A contact block inside a busbar trunking joint hangs by four pegs on the 0.8 mm front face of a steel sleeve, and 5,000 times a year something must back that thin face from the outside. Measured from the face's centre, the 4 mm pegs come through at ±51 and ±25 mm and end in domed heads 6 mm across and 2 mm high, while an O-ring round each peg pushes the face outward from within. The face lies between two rails, 82 mm apart and 5.45 mm high with 0.8 mm root radii, and screw housings 10 mm across stand at ±80 and ±35 mm; plugging in pushes the block lengthwise with up to 200 N, and the joint must withstand IK08 blows.

This is a flat backing for a thin face, so it is blanked and pierced in one stroke from galvanised steel DX51D, then painted. At 1 mm thick it makes face and plate together (1³ + 0.8³) / 0.8³ = 3 times as stiff as the face alone, so the O-rings stay squeezed. The 2 mm peg heads on top of it still lie 2.45 mm below the rails.

The plate is 142 x 70 mm, which covers all four pegs and ends 4 mm short of the screw housings lengthwise. Its corners are cut off by 14 x 6 mm. The holes are 4.5 mm, to drop over 4 mm pegs. Even if the plate took the whole plugging force, they would bear 200 / (4 x 4 x 1) = 12.5 MPa.

Fingers 3 mm wide, 40 mm either side of the middle, span 80.4 mm. They end where the rails' root radii begin, so they centre the plate and let it lie flat.

The model, in build123d:

```python
"""Face plate."""

from build123d import *

SIDES = (1, -1)


def pair(x, z):
    return [(x, side * z) for side in SIDES]


def corners(x, z):
    return pair(x, z) + pair(-x, z)


SLEEVE_T = 0.8
RECESS_H = 82
PLATE_L, PLATE_H, PLATE_T = 142, 70, 1
RELIEF_L, RELIEF_H, FINGER_X, FINGER_W = 14, 6, 40, 3
PEG_X = 51
PEG_Z = 25
PEG_D = 4
PEG_HOLE = PEG_D + 0.5

with BuildPart() as plate:
    with BuildSketch():
        Polygon(*pair(0, PLATE_H / 2), (PLATE_L / 2 - RELIEF_L, -PLATE_H / 2), *pair(PLATE_L / 2, RELIEF_H - PLATE_H / 2), (PLATE_L / 2 - RELIEF_L, PLATE_H / 2), align=None)
        with Locations((FINGER_X, 0)):  # fingers centre it between the rails
            RectangleRounded(FINGER_W, RECESS_H - 2 * SLEEVE_T, 1)
        mirror(about=Plane.YZ)
        with Locations(corners(PEG_X, PEG_Z)):
            Circle(PEG_HOLE / 2, mode=Mode.SUBTRACT)
    extrude(amount=PLATE_T)

result = plate.part
```
